Design the fingertip end-stop for an air bellows on a training glove. It catches the bellows' closed end and passes its push to the cloth.

All sizes are from the top of the cloth, midway between the fastener's prongs, with X to the fingertip and Z up:
- Bellows end, on an axis at Z = 13.5: a 7 mm stem from X = -3.5 to -1.2, then a 10 mm button to X = 1.3. It goes in sideways from +Y and must not slip out.
- Keeper prongs from below: 2.6 mm wide along X, outer faces at Y = ±4, with 0.5 mm catches that hook at Z = 3.2 and heads up to Z = 4.6.
- The cloth ends at X = 11, and nothing may overhang it.
- Push 24 N toward +X, pull 9 N toward -X.
- The patient touches it: no sharp front.
- 150,000 a year.

The push tips the cap forward over its front edge. A toe on the sole reaches X = 10, just inside the cloth, so the prongs hold 24 x 13.5 / 10 = 32 N. Their catches overlap the ledges by 0.4 mm over 2.6 mm on each side, 2.1 mm² in all, which makes about 16 MPa. The pull tips the cap back over the sole's rear edge, only 2.8 mm behind the prongs' middle, and loads them more: 9 x 13.5 / 2.8 = 43 N, or about 21 MPa. Both are modest for acetal.

The cap is a hollow box with 1.8 mm walls and a crowned front, open to +Y. The bellows enters there, and the mould's core leaves the same way. A keyhole in the rear wall lets the 7 mm stem in and holds the 10 mm button.

The edges round the crowned front are rounded to 1 mm, and its open rim and the toe's upper edge to 0.5 mm: left square, they would be sharp to the patient's touch. The core's half of the mould forms the rim's radius, so the parting line runs along its foot. The edges on the cloth stay square, and the toe keeps its full reach.

A pawl 0.8 mm thick and 7.8 mm long guards the keyhole. It points at the stem's centre, so a sideways push loads it end-on and does not cam it open. Pressed fully across its 2.1 mm slit, it strains by 1.5 x 0.8 x 2.1 / 7.8² = 4%, for a moment only.

The part in CadQuery (millimetres):

```python
"""Tip cap. It takes the bellows' thrust: 24 N lift its keeper with 32 N, over the toe: 16 MPa on the prongs' catches.
A pull of 9 N lifts it with 43 N, over the sole's rear edge: 21 MPa."""

import math
import cadquery as cq

DRAFT, CORE_DRAFT = 1, 0.6
AXIS_H = 13.5
STEM_D = 7
CLIP_L = 6.6
CLIP_W = 18
CLIP_WEB = 2.6
PAWL_T = 0.8
PAWL_CATCH = 1.3
PAWL_GAP = 1.5
PRONG_Y = 4
PRONG_T = 1
PRONG_CATCH = 0.5
PRONG_PLAY = 0.1
LEDGE = 3.2
FLANGE_W = 14
CAP_TOE = 10
CAP_TOE_W = 7.5
CAP_TOE_T = 1.5
CAP_REAR, CAP_SIDE, CAP_CROWN, CAP_WALL, CAP_CORNER, CAP_SCALLOP = -3.3, 5.5, 8, 1.8, 8, 1.5
CAP_PAWL_L, CAP_PAWL_GAP = 7.8, 2.1  # 3.3% of strain as the stem goes in
CAP_EDGE, CAP_RIM = 1, 0.5  # radii for the patient's touch: round the crowned front; on its open rim and the toe


def spread(length):
    """What a core pin or rib gains on each side over its length."""
    return abs(length) * math.tan(math.radians(CORE_DRAFT))


PRONG_ROOM = PRONG_Y - PRONG_T - PRONG_CATCH - 2 * PRONG_PLAY  # how far in a prong can bend


def prong_holes():
    outer = PRONG_Y + PRONG_PLAY
    return (
        cq.Workplane("XY")
        .rarray(1, PRONG_ROOM + outer, 1, 2)
        .rect(CLIP_WEB + 2 * PRONG_PLAY, outer - PRONG_ROOM)
        .extrude(LEDGE)
    )


def pawl_tip(radius):
    """Where the pawl's end butts on the stem, from the stem's middle."""
    return cq.Vector(math.sqrt(radius ** 2 - (radius - PAWL_CATCH) ** 2) + 0.1, PAWL_CATCH - radius)


def cap_body(inset=0):
    """The tip cap, or what lies so far inside its walls. It is open to +Y."""
    top, half = AXIS_H + CLIP_W / 2, CLIP_W / 2
    depth, fall = CLIP_W + 0.5 - inset, math.tan(math.radians(DRAFT))
    outline = (
        cq.Workplane("XZ", origin=(0, half + 0.5, 0))
        .moveTo(CAP_SIDE, top)
        .lineTo(CAP_REAR, top)
        .lineTo(CAP_REAR, 0)
        .lineTo(CAP_SIDE, 0)
        .threePointArc((CAP_CROWN, top / 2), (CAP_SIDE, top))
        .close()
    )
    if inset:
        outline = outline.offset2D(-inset, "intersection")
    mouth = outline.val()
    end = mouth.offset2D(-depth * fall, "intersection")[0].translate(cq.Vector(0, -depth, 0))
    body = cq.Workplane(obj=cq.Solid.makeLoft([mouth, end]))

    # rounds the top corner of the closed side; a hair inside both faces, so that no ridge is left between them
    side, roof = inset - half + 0.02, top - inset - 0.02
    rounding = (
        cq.Workplane("YZ", origin=(-CLIP_W, 0, 0))
        .polyline([
            (side, roof - fall * (half + 0.5 - side)),
            (2 * CLIP_W, roof + fall * (2 * CLIP_W - half - 0.5)),
            (2 * CLIP_W, -top),
            (side, -top),
        ])
        .close()
        .extrude(2 * CLIP_W)
        .edges("|X").edges("<Y").edges(">Z")
        .fillet(CAP_CORNER - inset)
    )
    body = body.intersect(rounding)
    if not inset:  # no sharp edge round the front; the one on the cloth stays square
        body = body.faces(">X").edges("not(<Z or >Y)").fillet(CAP_EDGE)
        body = body.faces(">Y").edges(">X").fillet(CAP_RIM)  # the open rim; it runs on along the top
    return body


def cap_keyhole():
    """The slot in the cap's rear wall. The stem of the bellows snaps in over a pawl, which points at the stem's centre and so is not cammed aside."""
    radius, half = STEM_D / 2, CLIP_W / 2
    tip = pawl_tip(radius)
    along = tip.normalized()
    down = cq.Vector(along.y, -along.x)
    root, mouth = tip + along * CAP_PAWL_L, along * ((half + 1) / along.x)
    under, floor = down * PAWL_T, down * (PAWL_T + CAP_PAWL_GAP)
    slit = [tip + floor - along * PAWL_GAP, root + (under + floor) * 0.5, root + under, tip + under]
    points = [cq.Vector(0, 0), *slit, tip, mouth]
    return (
        cq.Workplane("YZ", origin=(CAP_REAR + CAP_WALL + 0.3, 0, AXIS_H))
        .circle(radius)
        .extrude(-CAP_WALL - 1)
        .polyline([(p.x, p.y) for p in points] + [(half + 1, radius + 1), (3, radius), (0, radius)])
        .close()
        .extrude(-CAP_WALL - 1)
    )


def cap_scallop():
    return (
        cq.Workplane("XY", origin=((CAP_REAR + CAP_SIDE) / 2, CLIP_W / 2 + 4.5 - CAP_SCALLOP, AXIS_H))
        .circle(4)
        .extrude(CLIP_W)
    )


def cap_room():
    """The hollow of the cap, less the step in its floor that is the ledge for the prongs."""
    x, z = CLIP_WEB - spread(CLIP_W), LEDGE - spread(CLIP_W + PRONG_Y + PRONG_CATCH)
    growth = 2 * spread(2 * CLIP_W)
    step = (
        cq.Workplane("XZ", origin=(x - CLIP_L / 2, CLIP_W, z - LEDGE / 2))
        .rect(CLIP_L, LEDGE)
        .workplane(offset=2 * CLIP_W)
        .rect(CLIP_L + growth, LEDGE + growth)
        .loft()
    )
    return cap_body(CAP_WALL).cut(step)


CAP_TOE_TOP = cq.Plane(
    origin=(0, 0, CAP_TOE_T),
    xDir=(1, 0, 0),
    normal=(0, -math.sin(math.radians(DRAFT)), math.cos(math.radians(DRAFT))),
)

half = [(CAP_REAR + 0.5, FLANGE_W / 2), (CAP_SIDE, FLANGE_W / 2), (CAP_TOE, CAP_TOE_W / 2)]
sole = (
    cq.Workplane("XY")
    .polyline([(x, -y) for x, y in half] + half[::-1])
    .close()
    .extrude(CAP_WALL)
    .edges("|Z and >X")
    .fillet(1.5)
    .cut(cq.Workplane(CAP_TOE_TOP).rect(4 * CAP_TOE, 4 * CAP_TOE).extrude(CAP_WALL))
    .faces(">Z").edges(">X")
    .fillet(CAP_RIM)  # runs on round the toe's corners
)

result = (
    sole.union(cap_body())
    .cut(cap_room())
    .cut(cap_keyhole())
    .cut(cap_scallop())
    .cut(prong_holes())
)
```
